- Props the thin skins of a drone's tail panel apart so that they don't buckle.
- Datum: X aft of the panel's hinge line, Y along the panel from its top, Z from the inner skin's outer face.
- It stands at X -62. Its neighbours, a spar and another web, are 24 mm to either side.
- Skins: 0.4 mm plywood. At X -62 the inner faces are at Z 0.4 and 17.8.
- End mouldings leave it room from Y 66 to 696.
- Two servo frames, centred at Y 262.5 and 557.5, are each 66 mm long. Each has a bridge at X -62 whose top is at Z 13.3, meant to carry the web across.
- Bending strains the skins by an estimated 0.07 %.
- The tail sits far behind the centre of gravity: every gram counts.
- 200 a year.

The web carries hardly any load itself. It only has to keep two skins from moving towards or away from each other, at the lowest weight.

Rigid PMI foam, 2 mm thick, does this. At 52 kg/m³ the strip weighs about 1 g; the same strip in plywood would weigh over ten times as much. Foam sheet can be laser-cut, so the notches cost nothing extra.

It is 629.8 mm long and about 17.2 mm high, which leaves 0.1 mm for glue at each skin and each end. Two notches, 66.4 mm long and open to the inner skin, clear the servo frames. Above them 4.3 mm of foam is left, too little to prop the outer skin alone, so it rests on the bridges and is bonded to them.

With supports every 24 mm I estimate that the skins buckle at 0.24 %, over three times the working strain. A bending test should confirm it.

The part in build123d (millimetres):

```python
"""Tail middle web. It lies along its own X, which starts at the panel's Y 66.1; its Y runs through its thickness, with 0 at the panel's X -62; Z is the panel's."""

import math
from build123d import *

GLUE = 0.1  # bond line
LIP_X = -1
WEB_T = 2
BAY_WINDOW = (47, 52)
BAY_RIM = 7
BAY_AT = (-48.5, 17)
TAIL_T = 0.4
TAIL_MID = 8
TAIL_PATH = [(LIP_X, 0.2), (-108, 0.2, 100), (-154.5, 7.6, 3.7), (-112, 19.8, 60), (0, 15.8)]
TAIL_SURFACES = ((100, 391), (395, 686))
HEAD_SPIGOT = 66
FOOT_SPIGOT = 696
TAIL_WEB_X = (-110, -62, -38)
BRIDGE_Z = (11.8, 13.3)
TAIL_LEAD_Y = 345
CUT = Mode.SUBTRACT


def middle(pair):
    return (pair[0] + pair[1]) / 2


def window(x, y, width, height, radius, mode=CUT):
    with Locations((x, y)):
        RectangleRounded(width, height, radius, mode=mode)


def straights(path, t):
    """A bent strip from the corners (x, z, inside radius) of its centre line: start, end, next bend and its radius for each straight."""
    points, out = [Vector(p[:2]) for p in path], []
    start = points[0]
    for before, corner, after, (_, _, radius) in zip(points, points[1:], points[2:], path[1:]):
        u, v = (corner - before).normalized(), (after - corner).normalized()
        turn = math.atan2(u.cross(v).Z, u.dot(v))
        back = (radius + t / 2) * math.tan(abs(turn) / 2)
        out.append((start, corner - u * back, math.degrees(turn), radius))
        start = corner + v * back
    return out + [(start, points[-1], 0, 0)]


def strip_side(path, t, left):
    """The lines and arcs that run at a distance to the left of that centre line."""
    edges = []
    for start, end, turn, radius in straights(path, t):
        normal = (end - start).normalized().rotate(Axis.Z, 90)
        edges.append(Edge.make_line(start + normal * left, end + normal * left))
        if turn:
            centre = end + normal * math.copysign(radius + t / 2, turn)
            edges.append(Edge.make_three_point_arc(*(centre + (end + normal * left - centre).rotate(Axis.Z, turn * f) for f in (0, 0.5, 1))))
    return edges


TAIL_BAYS = [(BAY_AT[0], middle(span) + BAY_AT[1]) for span in TAIL_SURFACES]
TAIL_SPAR_L = FOOT_SPIGOT - HEAD_SPIGOT - 2 * GLUE


def tail_inside(x, t):
    """Floor and roof of the room that a strip so thick finds at x."""
    edges = strip_side(TAIL_PATH, TAIL_T, -TAIL_T / 2 - GLUE)
    cuts = [[point.Y for edge in edges for point in edge.find_intersection_points(Axis((x + side * t / 2, 0, 0), (0, 1, 0)))] for side in (1, -1)]
    return max(min(cut) for cut in cuts), min(max(cut) for cut in cuts)


k = 1

(low, high), start = tail_inside(TAIL_WEB_X[k], WEB_T), HEAD_SPIGOT + GLUE
with BuildPart() as part:
    with BuildSketch(Plane.XZ):
        with Locations((0, low)):
            Rectangle(TAIL_SPAR_L, high - low, align=Align.MIN)
        for _, y in TAIL_BAYS if k else ():
            window(y - start, 0, BAY_WINDOW[1] + 2 * (BAY_RIM + 2 * GLUE), 2 * (BRIDGE_Z[1] + GLUE), 0.1)
        if k == 2:
            window(TAIL_LEAD_Y - start, TAIL_MID + 1, 26, 7, 3)
    extrude(amount=WEB_T / 2, both=True)

result = part.part
```
